Needed: a push-on hose connection for a miniature air cylinder, 3,000 a year.

- Hose: soft, 4 mm outside and 2.5 mm inside, held without a clip at up to 0.6 MPa.
- Port: an M3 x 0.5 thread in aluminium, 6.3 mm long. In front of it is a seat 4.9 mm across and 0.8 mm deep, with an O-ring 2.8 x 1 mm that the fitting must cover and press flat.
- Tightening torque: 0.15 N m, with an ordinary small spanner.
- Each stroke takes only 0.2 cm³ of air.
- It may stand up to 12 mm out of the port.
- It must resist damp workshop air.

Free-cutting brass, turned from 7 mm hexagon bar, brings the spanner flats with it; nickel plating protects it. The hexagon is 2.5 mm thick. Its flat face covers the seat and stops on the port's rim, so the O-ring's squeeze doesn't depend on the torque.

The stud is 5.5 mm long. After a 1 mm relief next to the hexagon it has 4.5 mm of thread, 1.5 diameters, which suits the aluminium port. The relief is the weakest section: 0.15 N m pulls with about 250 N, and over 2.6 mm² that is 96 MPa.

Two barbs of 3.3 mm stretch the 2.5 mm hose by a third. A 2.8 mm stem behind the barbs lets the hose close in again. The outer barb tapers to 2.7 mm, which is still 0.2 mm wider than the hose's bore, and the hose would catch on a square edge there. A 0.3 mm chamfer at 45 degrees therefore brings the tip's end down to 2.1 mm, so that the hose slides on. The air way is 1.2 mm in the barbs and 1.4 mm in the stud, enough for so little air. The fitting stands 9.5 mm out.

The part in FreeCAD (millimetres):

```python
"""Barbed fitting. Along z; the hexagon's sealing face is at 0 and the M3 stud points down."""

import math

import FreeCAD as App
import Part
from FreeCAD import Vector

PORT_D = 3  # M3 x 0.5 air port, tapped through
HEX_AF = 7
HEX_L = 2.5
HEX_CORNER_D = 7.9
STUD_L = 5.5  # the relief and 1.5 diameters of thread, for the aluminium port
STUD_RELIEF_D = 2.3
STUD_RELIEF_L = 1
STUD_CHAMFER = 0.35
STEM_D = 2.8
STEM_L = 2.2
BARBS = 2
BARB_D = 3.3
BARB_TIP_D = 2.7
TIP_CHAMFER = 0.3  # leads the tip into the hose's 2.5 mm bore
BARB_L = 2.4
BARB_LAND = 0.6
BARB_NECK = 0.5  # between two barbs
AIRWAY_D = 1.2
STUD_BORE_D = 1.4  # the air way through stud and hexagon
NOZZLE_L = HEX_L + STEM_L + BARBS * BARB_L


def turned(outline):
    """The half section [(radius, z), ...] of a round piece, ready to revolve about Z."""
    points = [Vector(r, 0, z) for r, z in outline]
    return Part.Face(Part.makePolygon([*points, points[0]]))


def nozzle_outline():
    """(radius, z) of the fitting's stem and barbs, from the hexagon to the tip."""
    points = [(STEM_D / 2, HEX_L), (STEM_D / 2, HEX_L + STEM_L)]
    for k in range(BARBS):
        foot = HEX_L + STEM_L + k * BARB_L
        neck = [(BARB_TIP_D / 2, foot + BARB_L - BARB_NECK)] if k < BARBS - 1 else []
        points += [(BARB_D / 2, foot), (BARB_D / 2, foot + BARB_LAND), *neck, (BARB_TIP_D / 2, foot + BARB_L)]
    return [*points[:-1], (BARB_TIP_D / 2, NOZZLE_L - TIP_CHAMFER), (BARB_TIP_D / 2 - TIP_CHAMFER, NOZZLE_L)]


stud = [(PORT_D / 2 - STUD_CHAMFER, -STUD_L), (PORT_D / 2, -STUD_L + STUD_CHAMFER), (PORT_D / 2, -STUD_RELIEF_L), (STUD_RELIEF_D / 2, -STUD_RELIEF_L), (STUD_RELIEF_D / 2, 0)]
airway = [(AIRWAY_D / 2, NOZZLE_L), (AIRWAY_D / 2, HEX_L), (STUD_BORE_D / 2, HEX_L), (STUD_BORE_D / 2, -STUD_L)]
half = turned([*stud, (HEX_CORNER_D / 2, 0), (HEX_CORNER_D / 2, HEX_L), *nozzle_outline(), *airway])
fitting = half.revolve(Vector(0, 0, 0), Vector(0, 0, 1), 360)

corner_r = HEX_AF / 2 / math.cos(math.pi / 6)
corners = [Vector(corner_r * math.cos(k * math.pi / 3), corner_r * math.sin(k * math.pi / 3), -NOZZLE_L) for k in range(6)]
hexagon = Part.Face(Part.makePolygon([*corners, corners[0]])).extrude(Vector(0, 0, 2 * NOZZLE_L))

result = fitting.common(hexagon)
Part.show(result)
```
